This is one upright of the moving frame in a two-stage forklift mast: carriage rollers, Ø89.7 × 29, run inside it over 1500 mm and press fore and aft with up to 18 kN each. Measured from its foot, the lower carriage roller starts at 30 mm and the upper one at 440; two more rollers, on studs with Ø24.9 spigots 14 mm long, stand on its outer side at 30 and 405 mm and guide it in the fixed frame with 14.5 kN each. Sideways it has the space between the carriage, 230 mm from the mast's centre, and the fixed rail, at 285 mm, and a yearly 300 are wanted.

The rollers need two parallel tracks joined by a back that can carry studs. Rolled mast channel in S355 has that shape: 120 × 45 mm with 15 mm walls, so the flanges stand 90 mm apart, 0.3 mm more than the roller. It leaves 5 mm on either side in the space given.

The guide rollers make a moment of 14.5 kN × 375 mm = 5.4 kN·m, which is 70 MPa on a section modulus of 77.6 cm³.

Length follows from the travel: 440 + 1500 + 20 mm beyond the upper roller's axis makes 1960. The channel is sawn to that, and two Ø25 holes are drilled through its back for the studs. Their spigots end 1 mm short of the inner face, which leaves room for a plug weld ground flush, out of the carriage's way.

CAD program (FreeCAD, mm):

```python
"""Inner rail."""

import FreeCAD as App
import Part
from FreeCAD import Vector

Y = Vector(0, 1, 0)
LIFT = 3000
STROKE = LIFT / 2
CHANNEL_W = 120
CHANNEL_H = 45
CHANNEL_T = 15
OUTER_Z = (55, 1985)
INNER_Z = (60, 2020)
STUD_SPIGOT = 25
MAST_ROLLER_Z = (90, OUTER_Z[1] - STROKE - 20)


def symmetric(right):
    """The points of a right half, followed by their mirror images."""
    return [*right, *[(-x, y) for x, y in right[::-1]]]


def bore(shape, spots, way, d, depth):
    return shape.cut([Part.makeCylinder(d / 2, depth, Vector(*at), way) for at in spots])


def channel(length):
    """Rolled mast channel: its back lies on the axis, its flanges point to +y."""
    half = CHANNEL_W / 2
    points = symmetric([(half, 0), (half, CHANNEL_H), (half - CHANNEL_T, CHANNEL_H), (half - CHANNEL_T, CHANNEL_T)])
    profile = Part.makePolygon([Vector(x, y, 0) for x, y in [*points, points[0]]])
    return Part.Face(profile).extrude(Vector(0, 0, length))


rail = channel(INNER_Z[1] - INNER_Z[0])
rail = bore(rail, [(0, 0, z - INNER_Z[0]) for z in MAST_ROLLER_Z], Y, STUD_SPIGOT, CHANNEL_T)

result = rail
Part.show(result)
```
